Staff operate a serving robot from its back, so this shell both closes the torso and carries the controls. Heights are from the floor, depths from the shoulder line. It runs from the skirt at 770 mm to the collar at 1,192 mm and meets a front shell at the shoulder line. Four M4 posts end 103 mm back, 60 mm to each side, at 826 and 1,072 mm. It holds a touch screen with a 135 x 200 mm bezel and a 110 x 175 mm case, centred at 958 mm, with M3 screws at 62 mm sideways and 80 mm up and down. Below it come a 22 mm stop button and a 19 mm power button, pressed by hand. A 25 mm beam leaves each side at 1,068 mm, and on the left the tray's 3.5 mm cable passes out above it, at 1,105 mm. 200 a year.

Screen and buttons need a flat face, and a back is curved. The shell is vacuum formed in ABS, 3 mm on average, with a raised pad 164 x 280 mm whose face lies 106 mm back. Its inside then meets the posts at 103 mm. The pad's 8 mm edge radius leaves about 152 x 268 mm flat, enough for the bezel, both buttons and all four post screws. Its flanks slope at 16 degrees, so the sheet draws down without thinning sharply.

The router cuts a 112 x 177 mm window, 1 mm clear of the case on each side, and holes of 22.3 and 19.2 mm for the buttons. The post holes are 5.5 mm for M4, to take up forming tolerance.

The shell stops 2 mm short of the shoulder line. That gap makes sure that it seats on its posts and not on the front shell.

The part in CadQuery (millimetres):

```python
"""Torso back."""

import math
import cadquery as cq

SIDES = (1, -1)  # left, right
CLEAR = {3: 3.4, 4: 4.5, 5: 5.5, 6: 6.6, 8: 9}  # clearance holes, ISO 273


def pair(x, y):
    return [(x, y), (-x, y)]


def four(x, y, centre=(0, 0)):
    return [(centre[0] + i * x, centre[1] + j * y) for j in (-1, 1) for i in SIDES]


WALL = 3
SHADOW_GAP = 2  # the torso's back ends this far from the shoulder line, so that it always seats on its posts
DRAFT = 2.5
OVERRUN = 8  # the lofts run on past the parting
WAIST_Z = 770
COLLAR_Z = 1192
WAIST_ROW = (127, 100, 98, 2.6)
TORSO_ROWS = [(750, *WAIST_ROW), (800, *WAIST_ROW), (850, 129, 103, 98, 2.6), (900, 135, 111, 98, 2.7), (950, 145, 122, 98, 2.8),
              (990, 156, 128, 99, 2.9), (1025, 165, 125, 99, 3.0), (1070, 168, 110, 96, 3.2), (1105, 167, 93, 89, 3.2), (1123, 161, 82, 84, 3.0),
              (1140, 144, 72, 76, 2.7), (1154, 120, 64, 68, 2.4), (1171, 81, 57, 60, 2.1), (1182, 63, 55, 55, 2.0), (1192, 56, 54, 54, 2.0),
              (1210, 52, 52, 52, 2.0)]
TORSO_SECTIONS = 40
NOTCH_D, NOTCH_X, NOTCH_RISE, NOTCH_DEPTH = 40, 177, 26, 15  # way for the shoulder beam and, above it, the tray's cable
PAD_SIZE, PAD_Y, PAD_Z = (164, 280, 18), 106, 948
SCREEN_Z = 958
SCREEN_WINDOW, SCREEN_SCREWS = (112, 177, 6), four(62, 80, (0, SCREEN_Z))
STOP_AT, POWER_AT, STOP_HOLE, POWER_HOLE = (-16, 832), (22, 832), 22.3, 19.2
BACK_SCREWS = [*pair(60, 826), *pair(60, 1072)]
SHOULDER_Z = 1068


def even(rows, count):
    """Rows at even steps, on curves that pass through the given ones and never overshoot them."""
    steps = [math.hypot(b[0] - a[0], max(abs(v - u) for u, v in zip(a[1:4], b[1:4]))) for a, b in zip(rows, rows[1:])]
    rates = [[(v - u) / h for u, v in zip(a, b)] for a, b, h in zip(rows, rows[1:], steps)]
    slopes = [rates[0], *([2 * p * q / (p + q) if p * q > 0 else 0 for p, q in zip(a, b)] for a, b in zip(rates, rates[1:])), rates[-1]]
    out = []
    for i in range(count):
        s, k = i * sum(steps) / (count - 1), 0
        while k < len(steps) - 1 and s > steps[k]:
            s, k = s - steps[k], k + 1
        t, h = s / steps[k], steps[k]
        out.append([(1 + 2 * t) * (1 - t) ** 2 * a + t * (1 - t) ** 2 * h * p + t * t * (3 - 2 * t) * b + t * t * (t - 1) * h * q
                    for a, b, p, q in zip(rows[k], rows[k + 1], slopes[k], slopes[k + 1])])
    return out


def outline(row, count=24):
    """Evenly spaced points of a level outline: the back half with its draft and overrun."""
    z, half, _, depth, n = row
    bulge = lambda v: math.copysign(abs(round(v, 12)) ** (2 / n), v)
    lean = math.tan(math.radians(DRAFT))
    arch = [(bulge(math.cos(k * math.pi / 400)), bulge(math.sin(k * math.pi / 400))) for k in range(401)]
    foot = half + lean * OVERRUN
    fine = [cq.Vector(foot, -OVERRUN, z),
            *(cq.Vector(u * (half - lean * depth * v), depth * v, z) for u, v in arch),
            cq.Vector(-foot, -OVERRUN, z)]
    run = [0]
    for a, b in zip(fine, fine[1:]):
        run.append(run[-1] + (b - a).Length)
    points = []
    for k in range(count + 1):
        s = run[-1] * k / count
        i = min(sum(r <= s for r in run), len(run) - 1) - 1
        points.append(fine[i] + (fine[i + 1] - fine[i]) * ((s - run[i]) / (run[i + 1] - run[i])))
    return points


def rib(points, ups, wall, level=None):
    """A closed wire through the points, moved inward by wall, square to the skin; ups is the way the skin rises at each."""
    last = len(points) - 1
    along = [points[min(k + 1, last)] - points[max(k - 1, 0)] for k in range(last + 1)]
    moved = [p - way.cross(up).normalized() * wall for p, way, up in zip(points, along, ups)]
    moved = [cq.Vector(q.x, p.y if k in (0, last) else q.y, q.z if level is None else level) for k, (p, q) in enumerate(zip(points, moved))]
    return cq.Wire.assembleEdges([
        cq.Edge.makeSpline(moved, parameters=list(range(last + 1))),
        cq.Edge.makeLine(moved[-1], moved[0]),
    ])


def body(rows, wall=0.0, count=32):
    """A smooth upright solid through rows, or with wall the room inside it."""
    net = [outline(row) for row in even(rows, count)]
    levels = {0: rows[0][0], count - 1: rows[-1][0]}
    return cq.Solid.makeLoft([rib(points, [b - a for a, b in zip(net[max(i - 1, 0)], net[min(i + 1, count - 1)])], wall, levels.get(i))
                              for i, points in enumerate(net)])


def rounded_pad(plane, size, depth, taper, edge):
    """A drafted block whose top, of size (width, height, corner radius), lies on the plane, with a rounded edge."""
    top = cq.Sketch().rect(size[0], size[1]).vertices().fillet(size[2]).reset()
    width, height, radius = grown(size, depth * math.tan(math.radians(taper)))
    foot = cq.Sketch().rect(width, height).vertices().fillet(radius).reset()
    return (
        cq.Workplane(plane)
        .placeSketch(top, foot.moved(cq.Location(cq.Vector(0, 0, -depth))))
        .loft(ruled=True)
        .faces(">Y").edges().fillet(edge)
    )


def grown(size, by):
    return (size[0] + 2 * by, size[1] + 2 * by, size[2] + by)


def torso_body(wall=0):
    # flat pad for the screen and the buttons
    face = cq.Plane(origin=(0, PAD_Y - wall, PAD_Z), xDir=(-1, 0, 0), normal=(0, 1, 0))
    pad = rounded_pad(face, grown(PAD_SIZE, -0.75 * wall), 44 - wall, 16, 8 - wall)
    torso = cq.Workplane(obj=body(TORSO_ROWS, wall, TORSO_SECTIONS)).union(pad)
    edges = [edge for face in torso.faces().vals() for wire in face.innerWires() for edge in wire.Edges()]
    return torso.newObject(edges).fillet(2 + wall)


def torso_half():
    # what stays of the shell: between two heights, and behind the seam
    trim_box = cq.Workplane(origin=(-400, SHADOW_GAP, WAIST_Z + 0.5)).box(800, 400, COLLAR_Z - WAIST_Z - 0.5, centered=False)
    notches = (
        cq.Workplane("XZ")
        .pushPoints(pair(NOTCH_X, SHOULDER_Z + NOTCH_RISE / 2))
        .slot2D(NOTCH_RISE + NOTCH_D, NOTCH_D, 90)
        .extrude(NOTCH_DEPTH, both=True)
    )
    return torso_body().intersect(trim_box).cut(torso_body(WALL)).cut(notches)


width, height, radius = SCREEN_WINDOW
window = (
    cq.Workplane(origin=(0, PAD_Y, SCREEN_Z))
    .box(width, 2 * (WALL + 1), height)
    .edges("|Y").fillet(radius)
)
back = torso_half().cut(window)

for d, places in {STOP_HOLE: [STOP_AT], POWER_HOLE: [POWER_AT], CLEAR[5]: BACK_SCREWS, CLEAR[3]: SCREEN_SCREWS}.items():
    holes = cq.Workplane("XZ", origin=(0, PAD_Y, 0)).pushPoints(places).circle(d / 2).extrude(WALL + 1, both=True)
    back = back.cut(holes)

result = back
```
